- Two rods of a tabletop ball game hinge in this far end wall, and it stops the returning ball.
- Measure from the table top, the centre line and the inner face.
- The end of a board, 68 × 18 mm, butts against the inner face. Its pilots lie 23 mm either side of centre, 9 mm up, for 3.5 mm countersunk screws with 7 mm heads.
- Each rod ends in a flat eye: 8.8 mm wide, 1.8 mm thick, round tip of R4.4, 4 mm hole. The eye's centre is 11.5 mm off centre and 6 mm behind the inner face, its underside 37.25 mm up. Ahead of it the rod thickens to 4.5 mm.
- Each eye turns on an upright 3.5 × 30 mm countersunk screw with a 7 mm head, and swings 6° outward and 8° inward.
- Loads: 67 N along a rod, 7.5 N in any direction across it.
- A 131 g steel ball rolls against the inner face, touching it 54.75 mm up.
- Indoors, handled by children; 20,000 a year.

The eyes need a floor to lie on and screws held at both ends, so a 40 × 9.5 mm slot runs through the wall with its floor at 37.25 mm. Each pivot screw enters from the top edge, passes freely through the 9.25 mm strip above the slot, crosses the eye and bites 12.75 mm into the wood below. Its head seats in the strip, so tightening it cannot pinch the eye.

Beech takes these threads directly. The wall is routed from 12 mm board, 68 × 56 mm, with the grain along the slot, then stood up to drill the pivot holes at mid-thickness. The 8 mm head bores leave 2 mm of wood each side, and only 1 mm at the rounded top edge, so the drilling must be well centred. Stain and lacquer finish it.

The 56 mm height catches the ball on flat wood, but only just: the R1 edge starts at 55 mm. Two 3.8 mm holes with sunk seats take the screws into the board.

The model, in FreeCAD:

```python
"""Pivot wall. The pivot screws pass freely through the strip above the slot, and bite in the wood below it."""

import FreeCAD as App
import Part
from FreeCAD import Vector

WALL_T = 12
BOARD_W = 68
BOARD_T = 18
PIVOT_W, PIVOT_H = BOARD_W, 56
EDGE_R, CORNER_R = 1, 1.5
SLOT_H = 9.5
SHORT_SLOT_L, SHORT_SLOT_Z = 40, 42
SEAT_D, SEAT_DEPTH = 8, 1  # each head is sunk in a short bore above its cone
CLEAR_D, PILOT_D = 3.8, 2.5
PIVOT_PILOT = 33
FRAME_X, FRAME_Z = 23, BOARD_T / 2
PIVOT_X = 11.5
SIDES = (-1, 1)


def screw_seat(depth):
    """A clearance hole down from z = 0, with the sunk seat of the head."""
    r, rim = CLEAR_D / 2, SEAT_D / 2
    hole = Part.makeCylinder(r, depth, Vector(0, 0, -depth))
    cone = Part.makeCone(r, rim, rim - r, Vector(0, 0, r - rim - SEAT_DEPTH))
    bore = Part.makeCylinder(rim, SEAT_DEPTH, Vector(0, 0, -SEAT_DEPTH))
    return hole.multiFuse([cone, bore]).removeSplitter()


def wall(width, height, slot_length, slot_z):
    """An end wall, lying with its outer face up on z = 0 and its foot at y = 0."""
    seat = screw_seat(WALL_T)
    plate = Part.makeBox(width, height, WALL_T, Vector(-width / 2, 0, -WALL_T))
    upright = [e for e in plate.Edges if abs(e.Vertexes[0].Z - e.Vertexes[-1].Z) > 0.001]
    plate = plate.makeFillet(CORNER_R, upright)
    level = [e for e in plate.Edges if abs(e.Vertexes[0].Z - e.Vertexes[-1].Z) < 0.001]
    plate = plate.makeFillet(EDGE_R, level)

    r = SLOT_H / 2
    x = slot_length / 2 - r
    low, high = slot_z - r, slot_z + r
    outline = Part.Wire([
        Part.LineSegment(Vector(-x, low, 0), Vector(x, low, 0)).toShape(),
        Part.Arc(Vector(x, low, 0), Vector(x + r, slot_z, 0), Vector(x, high, 0)).toShape(),
        Part.LineSegment(Vector(x, high, 0), Vector(-x, high, 0)).toShape(),
        Part.Arc(Vector(-x, high, 0), Vector(-x - r, slot_z, 0), Vector(-x, low, 0)).toShape(),
    ])
    slot = Part.Face(outline).extrude(Vector(0, 0, -WALL_T))
    plate = plate.cut(slot)
    for side in SIDES:
        plate = plate.cut(seat.translated(Vector(side * FRAME_X, FRAME_Z, 0)))
    return plate


pivot_wall = wall(PIVOT_W, PIVOT_H, SHORT_SLOT_L, SHORT_SLOT_Z)  # screwed to the board from behind
seat = screw_seat(PIVOT_H - SHORT_SLOT_Z).rotated(Vector(0, 0, 0), Vector(1, 0, 0), -90)
for side in SIDES:
    pivot_wall = pivot_wall.cut(seat.translated(Vector(side * PIVOT_X, PIVOT_H, -WALL_T / 2)))

pilots = [
    Part.makeCylinder(PILOT_D / 2, PIVOT_PILOT, Vector(side * PIVOT_X, PIVOT_H, -WALL_T / 2), Vector(0, -1, 0))
    for side in SIDES
]

result = pivot_wall.cut(pilots).removeSplitter()
Part.show(result)
```
